- Carries one row of eight magnets on a servo motor's shaft and closes their magnetic circuit.
- Five rows fill 140 mm of shaft. Each is turned 3° from the one before, so every yoke must be held and pressed on at a set angle.
- Shaft seat: 36 across, knurled.
- Magnets: flat soles 23 wide, 27.6 long, glued on at 30.5 from the axis, every 45°.
- Each row passes 9 N m at peak, at up to 3,000 rpm.
- A row's pole gives 0.5 mWb, nearly steady.
- Need: 15,000 a year.

Because the field in this piece hardly changes, solid iron will do and thin sheets aren't needed. Iron powder, pressed and sintered, gives the eight flats straight from the die. At 15,000 a year that beats milling them.

The yoke is 28 long, a fifth of the 140 mm. Between neighbouring flats stands a nub 1 mm high. The nubs leave 23.2 for each magnet, so they place it while the glue sets. The flats also give the press tool its grip for the angle.

The bore is finished by turning to 35.95, which is 0.05 tight on the knurl. At 18 mm radius, 9 N m is 500 N. Both ends of the bore have lead-ins. From bore to flat there are 12.5 mm of iron; half a pole's flux gives 0.25 mWb / (12.5 x 28 mm²) = 0.7 T.

CAD program (FreeCAD, mm):

```python
"""Rotor yoke."""

import math
import FreeCAD as App
import Part
from FreeCAD import Vector

LEAD_IN = 0.5
STACK_L = 140
POLES, CORE_FLAT, CORE_SEAT, CORE_FIT = 8, 30.5, 36, 0.05
MAGNET_W = 23
MAGNET_ROWS = 5
NUB_H = 1
YOKE_L = STACK_L / MAGNET_ROWS


def polar(r, degrees):
    return r * math.cos(math.radians(degrees)), r * math.sin(math.radians(degrees))


def outline(points):
    """A face through points (u, v, corner radius)."""
    corners = []
    for i, (u, v, radius) in enumerate(points):
        p = Vector(u, v, 0)
        back = (Vector(*points[i - 1][:2], 0) - p).normalize()
        ahead = (Vector(*points[(i + 1) % len(points)][:2], 0) - p).normalize()
        half = back.getAngle(ahead) / 2
        start = p + back * (radius / math.tan(half))
        middle = p + (back + ahead).normalize() * (radius / math.sin(half) - radius)
        end = p + ahead * (radius / math.tan(half))
        corners.append((start, middle, end))
    edges = []
    for corner, following in zip(corners, corners[1:] + corners[:1]):
        edges.append(Part.Arc(*corner).toShape())
        edges.append(Part.LineSegment(corner[2], following[0]).toShape())
    return Part.Face(Part.Wire(edges))


def core_points():
    """The yoke's rim: a flat for each magnet, with a nub between neighbours."""
    edge, points = MAGNET_W / 2 + 0.1, []
    for k in range(POLES):
        c, s = polar(1, k * 360 / POLES)
        for u, v in ((CORE_FLAT + NUB_H, -edge), (CORE_FLAT, -edge), (CORE_FLAT, edge), (CORE_FLAT + NUB_H, edge)):
            points.append((u * c - v * s, u * s + v * c, 0.3 if u > CORE_FLAT else 0.1))
    return points


def yoke_blank(stock):
    """One section of the core, a row of magnets long; the lead-ins of its bore end in a flat for the punches."""
    bore, land = (CORE_SEAT - CORE_FIT) / 2, 0.1
    yoke = outline(core_points()).extrude(Vector(0, 0, YOKE_L))
    yoke = yoke.cut(Part.makeCylinder(bore - stock, YOKE_L))
    for z, direction in ((0, Vector(0, 0, 1)), (YOKE_L, Vector(0, 0, -1))):
        mouth = Part.makeCone(bore + land + LEAD_IN, bore + land, LEAD_IN, Vector(0, 0, z), direction)
        yoke = yoke.cut(mouth)
    return yoke


result = yoke_blank(0)
Part.show(result)
```
